A soft rubber wiper, two buffers with 8 mm flanges and 6 mm bodies, and the ends of two rubber side lips have to be held against the end cap of a slide's carriage by one cover. From the axis of the 12 mm screw that turns through it, the cap's M3 screws stand 15.5 mm out and 3 mm up on bosses flush with the wiper's 1 mm space, an M3 grease port is 10 mm to one side and 6 mm up, the buffers are 11 mm out and 6 mm down, and the lips' roots lie from 19.6 to 21 mm out. The cap reaches from 11 mm below the axis to 9.5 mm above, the rail's walls are 22 mm out, and 2,000 covers are used a year in workshop dust.

The cover is flat and has to press evenly on rubber beads from only two screws, so it is 0.5 mm steel sheet, DC01, laser cut, tumbled and blackened.

It is 42 mm wide, enough to close the ends of the side lips, and stays 1 mm clear of the rail's walls. Its height matches the cap, with the corners cut off.

The buffer holes are 6.2 mm, so the body passes and 0.9 mm of flange is caught all round. The screw has a 13 mm hole, 0.5 mm clear, because the rubber does the sealing and steel must not touch the thread. The M3 screws and the port have 3.4 mm holes. The narrowest strip between two holes is about 2.9 mm, between the port and the screw next to it.

The screws pull the plate down onto the bosses, so the squeeze on the rubber doesn't depend on how hard they are tightened.

The model, in build123d:

```python
"""Wiper plate.

x lies across the rail and z is the height above the rail's base, so the screw's axis is at x = 0, z = 23. The face at y = 0 lies on the wiper.
"""

from build123d import *

def mirrored(points):
    """The points, and then their mirror images about u = 0."""
    return [*points, *((-u, v) for u, v in reversed(points) if u)]


AXIS_Z = 23
CLEARANCE = {2.5: 2.9, 3: 3.4, 4: 4.5}
NUT_BORE = 13
TABLE_W = 42
BLOCK_Z = 12
BLOCK_CHAMFER = 2.5
DECK_Z = 32.5
CAP_SCREWS = mirrored([(15.5, 26)])
CAP_CHAMFER = 2
PLATE_T = 0.5
PORT = (-10, 29)
FLANGE_PLAY = 0.2
BUFFERS = mirrored([(11, 17)])
BUFFER_D = 6
AXIS = [(0, AXIS_Z)]


def across(y):
    """The plane square to the screw at y: sketches on it are in x and z, and its normal points toward -y."""
    return Plane.XZ.offset(-y)


TABLE_X = TABLE_W / 2
CAP_TOP = [(TABLE_X, DECK_Z - CAP_CHAMFER), (TABLE_X - CAP_CHAMFER, DECK_Z)]
PLATE_OUTLINE = mirrored([(TABLE_X - BLOCK_CHAMFER, BLOCK_Z), (TABLE_X, BLOCK_Z + BLOCK_CHAMFER), *CAP_TOP])
PLATE_HOLES = [*((p, CLEARANCE[3]) for p in (*CAP_SCREWS, PORT)), *((p, BUFFER_D + FLANGE_PLAY) for p in BUFFERS), (AXIS[0], NUT_BORE)]

with BuildPart() as plate:
    with BuildSketch(across(PLATE_T)):
        Polygon(*PLATE_OUTLINE, align=None)
        for point, d in PLATE_HOLES:
            with Locations(point):
                Circle(d / 2, mode=Mode.SUBTRACT)
    extrude(amount=PLATE_T)

result = plate.part
```
